Cooling air for an X-ray generator is blown toward its tank and must get out between the tank and a thin cowl. A ring bridges this gap. Distances are along the generator's axis, from the tank's end face.

- The tank's end has a raised centring step 167.8 mm in diameter and 2 mm high. Its flat face reaches out to 180 mm diameter.
- The cowl is a spun aluminium shell, 196 mm outside and 192 mm inside, whose open rim stands at 12 mm. Its other end is held elsewhere. The ring centres the rim and must not stand out past it.
- Four bars pass inside, within a circle of 161 mm.
- About 26 l/s of air leave here, all round, with little resistance.
- A 3 mm lead comes out 24 mm to one side of the lowest point.
- Warm air, up to 80 °C on the tank; splashes. 60 a year.

The ring has to centre two round parts and be open almost everywhere between them. It is turned from 6061 tube, so both centring diameters are true, and the vents are milled afterward. Black anodising protects it.

Eight vents, each 58 mm wide and 10.5 mm high, leave eight posts about 7 mm wide at the bore. The tank's step stands close inside them and covers the first 2 mm of their height, so 8.5 mm is free. The free openings add up to 39 cm², so 26 l/s leave at about 6.6 m/s. One vent has its middle at the lowest point and reaches 29 mm to either side, so it lets the lead out.

The vents are open toward the tank, so a cutter makes them from that side with the ring standing on its other end. The posts' 168 mm bore fits round the tank's step.

At the cowl a lip 1.5 mm thick and 194 mm across closes the ring, and the rim meets it at 12 mm. From there a spigot of 191.4 mm reaches 4 mm into the cowl. Its 0.3 mm of play all round allows for a spun shell.

The part in FreeCAD (millimetres):

```python
"""Vent ring. The dark ring between tank and cowl: it centres the cowl and lets the cooling air out."""

import FreeCAD as App
import Part
from FreeCAD import Vector

LIGHT = 2
LEAD = 0.5                                                  # lead-in chamfer
HEAD_X = 1525
HEAD_L = 19
ROUGH_PLAY = 0.3
COWL_X = 1556
COWL_D = 196
RING_D, RING_BORE, RING_LIP, RING_SPIGOT, VENTS, VENT_W = 176, 168, 1.5, 4, 8, 58


def lathe(profile):
    """The half section through (radius, z) corners, revolved about Z."""
    points = [Vector(r, 0, z) for r, z in profile]
    face = Part.Face(Part.makePolygon(points + points[:1]))
    return face.revolve(Vector(0, 0, 0), Vector(0, 0, 1), 360)


gap, spigot = COWL_X - HEAD_X - HEAD_L, COWL_D / 2 - LIGHT - ROUGH_PLAY
top = gap + RING_SPIGOT
ring = lathe([(RING_BORE / 2 + LEAD, 0), (RING_D / 2, 0), (RING_D / 2, gap - RING_LIP), (COWL_D / 2 - 1, gap - RING_LIP), (COWL_D / 2 - 1, gap), (spigot, gap),
              (spigot, top - LEAD), (spigot - LEAD, top), (RING_BORE / 2, top), (RING_BORE / 2, LEAD)])

# vents between eight posts
vent_l = RING_D - RING_BORE + 8
vent = Part.makeBox(vent_l, VENT_W, gap - RING_LIP, Vector(RING_BORE / 2 - vent_l / 2, -VENT_W / 2, 0))
vents = [vent.rotated(Vector(0, 0, 0), Vector(0, 0, 1), i * 360 / VENTS) for i in range(VENTS)]

result = ring.cut(vents).removeSplitter()
Part.show(result)
```
